- Lower plate of a yoke in which a robot's wheel arm swivels ±15°.
- Datum: the swivel axis; x points outward to the wheels.
- The yoke's upright aluminium back, 138 mm wide, stands on it from x = -41 to -36.
- A king pin rests its 16 mm shoulder on top; its M12 stem passes through to a nut below.
- Two 8 mm dowels at x = -19.85, y = ±20 stop the arm and must stay put.
- An M6 stud moves with the arm, 38 mm from the axis, at y = +38 or -38 when straight. It presses an 18 mm friction washer against the underside with 145 N. Either end of the robot must take the same plate.
- Loads: 450 N sideways at the pin, 745 N at one dowel.
- Quantity: 100 a year, used in wet soil.

The friction washer sets much of the shape. It needs flat metal round the stud over the whole swing, so the plate is 124 mm wide and reaches 23 mm beyond the axis, with its outer corners rounded to 30 mm. The stud runs in an arc slot 6.8 mm wide that spans ±17°. That is 2° past each stop, so the dowels end the swing and never the stud. A slot on each side lets one plate serve both ends.

It is 6 mm 6061, laser-cut and welded to the back. Welding would pull accurate holes out of line, so the 12.2 mm hole for the stem and the dowel holes are made afterwards, through the finished yoke. The dowel holes are 0.03 mm under size for a press fit. A stop load of 745 N on 8 × 6 mm is 16 MPa of mean pressure; the dowel's overhang adds more at the hole's edges.

The model, in build123d:

```python
"""Yoke bottom."""

import math
from build123d import *

PIN_GRIP = 0.03
TUBE = 20
POST_X = 168
FRAME_X = POST_X + TUBE / 2
END_T = 5
PIVOT_X = 224
SWING = 15  # with the arms at both ends at their stops to one side, the robot still stands on a 10 degree side slope
YOKE_X = FRAME_X + END_T
YOKE_T = 6
YOKE_PAD = 23
YOKE_HALF = 62
KINGPIN_M = 12
DISC_BACK = 10
PILLAR_Y = 38
STOP_PIN_D = 8
STOP_PIN_Y = 20
STOP_PIN_X = -(DISC_BACK + STOP_PIN_D / 2 + STOP_PIN_Y * math.sin(math.radians(SWING))) / math.cos(math.radians(SWING))
STUD_SLOT = 6.8
CUT = Mode.SUBTRACT


def rounded(points, plane=Plane.XY):
    """An outline through (x, y) or (x, y, corner radius)."""
    with BuildSketch(plane) as outline:
        Polygon(*[p[:2] for p in points], align=None)
        for x, y, radius in (p for p in points if len(p) > 2):
            fillet(outline.vertices().sort_by_distance((x, y, 0))[0], radius)
    return outline.sketch


def both_sides(points):
    return [*points, *[(p[0], -p[1], *p[2:]) for p in reversed(points)]]


YOKE_ROOT = YOKE_X - PIVOT_X
KINGPIN_HOLE = KINGPIN_M + 0.2
STOP_PINS = [(STOP_PIN_X, s * STOP_PIN_Y) for s in (-1, 1)]

with BuildPart() as plate:
    extrude(rounded(both_sides([(YOKE_ROOT, YOKE_HALF), (YOKE_PAD, YOKE_HALF, 30)])), YOKE_T, dir=(0, 0, 1))
    with BuildSketch():
        Circle(KINGPIN_HOLE / 2)
        with Locations(*STOP_PINS):
            Circle((STOP_PIN_D - PIN_GRIP) / 2)
        with PolarLocations(0, 2):
            SlotArc(CenterArc((0, 0), PILLAR_Y, 88 - SWING, 2 * SWING + 4, mode=Mode.PRIVATE), STUD_SLOT)  # the damper's stud runs here
    extrude(amount=YOKE_T, mode=CUT)

result = plate.part
```
